A grease point on a round barrel needs a flat seat for its screw plug. The barrel is 60 mm outside with a 5 mm wall, and a piston slides in its bore. A flange 91 mm across surrounds the barrel, with its face 10.5 mm along from the plug's centre line. Take the barrel's axis as datum.

The plug is M10 × 1 and screws into the barrel's wall, square to the axis. Its shank is 8 mm long, under a collar 13 mm across. It must never reach into the bore, yet should use most of the wall for its thread. The piece must stay put when the plug is out and someone pushes a grease gun through the plug's hole, against the piston's rod inside. M3 × 8 button-head screws may go into the wall, but not through to the bore. There is one on each of six legs, 360 a year in all, used indoors.

The plug's length sets the height of the seat. At 33.5 mm from the axis, the 8 mm shank ends at 25.5, half a millimetre short of the bore, with 4.5 mm of thread in the wall.

The saddle is 26 mm wide and 20 mm long, hollowed to the barrel's 30 mm radius. With the plug at mid-length, it stops 0.5 mm short of the flange. Its outside has three flats. The middle one is 13.9 mm wide and just takes the plug's collar. The outer two are turned 18° to each side, so that their M3 screws point at the barrel's axis and their heads sit flat. The metal under those heads is 4 mm thick, which leaves 4 mm of screw in the wall and 1 mm to the bore.

The section is the same along its length, so the outline is milled in one go from 6061-T6, standing on end. The grip is faced off, three holes are drilled and the piece is anodised.

The part in CadQuery (millimetres):

```python
"""Grease saddle."""

import math
import cadquery as cq


def sin(degrees):
    return math.sin(math.radians(degrees))


def cos(degrees):
    return math.cos(math.radians(degrees))


def polar(radius, angle):
    return radius * cos(angle), radius * sin(angle)


CLEAR = {2: 2.4, 3: 3.4, 4: 4.5, 5: 5.5, 6: 6.6, 8: 9, 10: 10.5}
BARREL_D = 60
GREASE_ANGLE = 180
PLUG = 10
SADDLE_W, SADDLE_L, SADDLE_T, SADDLE_SEAT_T, SADDLE_SPREAD = 26, 20, 4, 3.5, 18


def radial(angle, radius, z):
    """A place on a round piece: z points outward, y along the piece's axis."""
    return cq.Workplane(cq.Plane((*polar(radius, angle), z), (*polar(1, angle + 90), 0), (*polar(1, angle), 0)))


SADDLE_ANGLES = (GREASE_ANGLE - SADDLE_SPREAD, GREASE_ANGLE + SADDLE_SPREAD)
SADDLE_OUT, PLUG_SEAT_R = BARREL_D / 2 + SADDLE_T, BARREL_D / 2 + SADDLE_SEAT_T


def saddle_outline():
    """Corners of the grease saddle's three outer faces and its sides; the barrel's axis is the origin, x points outward."""
    half = [(math.sqrt(BARREL_D**2 - SADDLE_W**2) / 2, SADDLE_W / 2), ((SADDLE_OUT - SADDLE_W / 2 * sin(SADDLE_SPREAD)) / cos(SADDLE_SPREAD), SADDLE_W / 2),
            (PLUG_SEAT_R, (SADDLE_OUT - PLUG_SEAT_R * cos(SADDLE_SPREAD)) / sin(SADDLE_SPREAD))]
    return [(x, -y) for x, y in half] + half[::-1]


saddle = (
    cq.Workplane("XY")
    .polyline(saddle_outline())
    .close()
    .extrude(SADDLE_L / 2, both=True)
    .cut(cq.Workplane("XY").circle(BARREL_D / 2).extrude(SADDLE_L, both=True))
    .cut(radial(0, PLUG_SEAT_R, 0).circle(CLEAR[PLUG] / 2).extrude(-(SADDLE_T + 1)))
)
for angle in SADDLE_ANGLES:
    saddle = saddle.cut(radial(angle - GREASE_ANGLE, SADDLE_OUT, 0).circle(CLEAR[3] / 2).extrude(-(SADDLE_T + 1)))

result = saddle
```
